Design the fixed axle on which a pump roller turns. A rotor has three, which makes 4,500 a year. Positions are from the roller's middle, in mm, and the same on both sides.

The roller holds a 5 × 11 × 5 ball bearing at 7 to 12; the inner ring is 6.9 outside. A 0.3 shim with a 5 mm bore follows it. The rotor's discs lie at 12.5 to 15.5 and have reamed 4.00 holes. The axle must keep the discs 25 apart and may not turn in them. The bearings need a little end float: no shoulder may preload them, and none may touch an outer ring.

The tube pushes the roller with up to 200 N, toward the rotor's centre. Liquid from a burst tube may reach the axle.

Stainless 303 bar of 6.5 mm is left as drawn in the middle and forms the collar between the bearings. At 6.5 mm it touches only the inner rings. It is 13.8 mm long in the 14 mm between them, which gives 0.1 mm of float at each end.

The journals are ground to 4.995 mm, a push fit in the bearings. The last 3 mm at each end are 4.02 mm, pressed into the discs, and the step of about 0.5 mm holds the discs 25 mm apart. Overall length is 31 mm, flush with their outer faces.

Each bearing carries 100 N, 4.5 mm inside the disc's middle. That bends the 5 mm journal with 450 N·mm, or 37 MPa, well within what the steel bears.

The part in FreeCAD (millimetres):

```python
"""Axle."""

import FreeCAD as App
import Part
from FreeCAD import Vector

ROLLER_L = 24
DISC_T = 3
DISC_Z = ROLLER_L / 2 + 0.5
AXLE_END = 4
SMALL = (5, 11, 5)
AXLE_D = SMALL[0] - 0.005
END_FLOAT = 0.2
COLLAR = ROLLER_L / 2 - SMALL[2] - END_FLOAT / 2
COLLAR_D = 6.5
AXLE_TIGHT = 0.02


def turned(*steps, edge=0.3):
    """A stepped shaft from (diameter, from, to), with chamfered ends."""
    cylinders = [
        Part.makeCylinder(d / 2, end - start, Vector(0, 0, start))
        for d, start, end in steps
    ]
    shaft = cylinders[0].multiFuse(cylinders[1:]).removeSplitter()
    bottom = min(start for d, start, end in steps)
    top = max(end for d, start, end in steps)
    rims = [
        e
        for e in shaft.Edges
        if min(abs(e.CenterOfMass.z - bottom), abs(e.CenterOfMass.z - top)) < 1e-4
    ]
    return shaft.makeChamfer(edge, rims)


end = DISC_Z + DISC_T

result = turned((AXLE_END + AXLE_TIGHT, -end, end), (AXLE_D, -DISC_Z, DISC_Z), (COLLAR_D, -COLLAR, COLLAR))
Part.show(result)
```
